Three equipment boxes hang on a manipulator: on its column, behind its arm and at its wrist. Each needs the same mounting face on the painted steel structure.

- Each box has four 9 mm holes at (±62, ±125) from its middle. M8 × 20 screws come from inside the box, through 11 mm of washer, chassis and box back.
- Behind the face lies one of three supports: a flat column face 190 mm wide, with a butt seam across it 143 mm above the box's middle; two horizontal stays 150 mm wide; or a post 144 mm wide, which ends 112 mm below the box's middle. On the column, and low on the post, the screws cannot be reached from behind.
- At the wrist the face also carries the wrist's end stop, a bar welded to its back above the post. A buffer meets it 283 mm above the post's top, from either side; the same buffer gives about 11 kN at the shoulder.
- A box weighs up to 15 kg with its contents, and two of the three move with the arm.
- The boxes are 300 mm wide at least and cover the face.
- 36 a year.

One plate serves all three places, so there is one drawing and one cutting program. It is 160 × 300 mm: 5 to 8 mm wider each side than the stays and the post, which leaves a ledge for a fillet weld, and still within the column's flat face. There it covers the butt seam, 7 mm below its upper edge, where a bead 2 mm high would hold that edge 2 mm off the face and leave the fillets a gap to bridge. So the bead is ground flush with the tube before the plate is welded on, across the face's whole 190 mm, as the fillets at the plate's sides cross the seam too. Only what stands proud is taken off, and the tube keeps its full wall.

Because nobody can hold a nut behind it on the column, the plate itself is threaded M8 at (±62, ±125). The screws reach 9 mm past the box, and 9.5 mm of plate takes all of that without letting them strike the structure. That engagement is more than a diameter, plenty for 15 kg.

At the wrist only the lowest 38 mm of the plate lie on the post; the rest stands free and carries the end stop. A sideways blow of 11 kN, 283 mm above the post, is 3.1 kNm. On a section 160 mm wide and 9.5 mm thick that makes 77 MPa, against a yield of 355 MPa, so the plate bears it.

It is laser-cut from S355, like the structures that it is welded to, then tumbled, drilled and tapped. The corners have a 10 mm radius.

CAD program (OpenSCAD, mm):

```openscad
// Box plate.

$fn = 96;

eps = 0.01;

T10 = 9.53;
BOX_PLATE = [160, 300];
BOX_SCREWS = corners_of(62, 125);

function corners_of(x, y) = [[x, y], [-x, y], [-x, -y], [x, -y]];

module rounded(size, radius) {
    offset(r = radius)
        offset(delta = -radius)
            square(size, center = true);
}

module holes(points, diameter, depth) {
    for (p = points)
        translate([p[0], p[1], -eps])
            cylinder(d = diameter, h = depth + 2 * eps);
}

// on the column, the butt seam's bead is ground flush across the face before this is welded on
module box_plate() {
    difference() {
        linear_extrude(height = T10)
            rounded(BOX_PLATE, radius = 10);
        holes(BOX_SCREWS, 8, T10);
    }
}

box_plate();
```
